- Hangs from a microscope's stage and carries the nut that limits how high the stage can be focused. This keeps thick wafer carriers off the objectives.
- Datum: the underside of the stage's base plate, depths downwards.
- Above the datum the rod is held in an M4 thread through 10.5 mm of aluminium. Nothing may stand out at the top, where a slide passes.
- A fixed lug, 10 mm thick with a 9.5 mm hole, surrounds the rod. Its underside is at 64.5 mm with the stage lowest and at 99.5 mm with it highest.
- The nut is M6 x 1 and 6 mm thick, locked by a set screw. Its upper face meets the lug's underside, and must be settable anywhere in that 35 mm.
- The bench is at 172 mm with the stage lowest.
- Worst load: a knob forced with 1.5 Nm on a pinion of 5 mm radius.
- One per microscope, 100 a year; wiped with isopropanol.

When the nut meets the lug, the rod is pulled: 1.5 Nm / 5 mm = 300 N. It is turned from drawn 303 stainless bar, which needs no coat against wiping and threads cleanly.

- **Shank:** 7 mm, down to 63 mm. Its upper end is a shoulder that tightens against the base plate, so the small thread doesn't have to keep the rod square. It passes the lug with 1.25 mm all round.
- **Upper thread:** M4, 7 mm long, which ends 3.5 mm below the plate's top. A run-out groove lets the shoulder seat. The groove is the weakest section, 3.0 mm across: 300 N / 7.1 mm² = 42 MPa.
- **Lower thread:** M6, from a groove that ends at 64.5 mm down to the rod's end at 126 mm. The nut can therefore stop the stage anywhere in its stroke. At the lowest stage the end is still 46 mm above the bench.
- **Tip:** chamfered by 0.6 mm to start the nut.

The part in build123d (millimetres):

```python
"""Stop rod. Its nut sets the upper limit of the focus."""

from build123d import *

UP = (0, 0, 1)
CUT = Mode.SUBTRACT


def spot(frame, *at):
    """A point of a frame, in the machine's coordinates."""
    return tuple((frame * Pos(*at)).position) if at else tuple(frame.position)


def heading(frame, way=UP):
    """A direction of a frame, in the machine's coordinates."""
    return tuple(Vector(spot(frame, *way)) - frame.position)


STAND = Location()
CARRIER_Z = 192
CARRIER_T = 12
STOP_ROD_D = 6
STOP_SHANK_D = 7
STOP_ROD_END = 78
STOP_THREAD_L = 63
STOP_STUD = (4, 7)
STAGE_Z = CARRIER_Z + CARRIER_T
PITCH = {2: 0.4, 2.5: 0.45, 3: 0.5, 4: 0.7, 5: 0.8, 6: 1, 8: 1.25}


def outline(corners):
    """A polygon; a third number rounds that corner."""
    with BuildSketch() as sketch:
        Polygon(*[c[:2] for c in corners], align=None)
        for u, v, radius in (c for c in corners if len(c) == 3):
            fillet(sketch.vertices().sort_by_distance((u, v, 0))[0], radius)
    return sketch.sketch


def turned(profile, mode=Mode.ADD, on=STAND):
    """Revolves a closed profile of (diameter, z) or (diameter, z, corner radius) about z."""
    section = outline([(c[0] / 2, *c[1:]) for c in profile])
    revolve(Plane(on * Plane.XZ.location) * section, Axis(spot(on), heading(on)), mode=mode)


def stepped(start, *steps):
    """A shaft along z from start; each step is a diameter and where it ends."""
    ends = [start, *(z for _, z in steps)]
    turned([(0, start), *[(d, z) for (d, _), a, b in zip(steps, ends, ends[1:]) for z in (a, b)], (0, ends[-1])])


def relief_of(d, pitch, shoulder, way):
    """Span and diameter of the groove in which an outside thread ends; way leads from the shoulder to the thread."""
    return sorted((shoulder, shoulder + way * round(max(1.2, 1.5 * pitch), 1))), round(d - 1.4 * pitch, 1)


def groove(span, root, outside):
    turned([(root, span[0]), (outside, span[0]), (outside, span[1]), (root, span[1])], CUT)


def relief(d, pitch, shoulder, way):
    groove(*relief_of(d, pitch, shoulder, way), d)


(d, length), end = STOP_STUD, STOP_ROD_END - STAGE_Z
with BuildPart() as part:
    stepped(end, (STOP_ROD_D, end + STOP_THREAD_L), (STOP_SHANK_D, 0), (d, length))
    relief(STOP_ROD_D, PITCH[STOP_ROD_D], end + STOP_THREAD_L, -1)
    relief(d, PITCH[d], 0, 1)
    chamfer(part.edges().sort_by(Axis.Z)[0], 0.6)

result = part.part
```
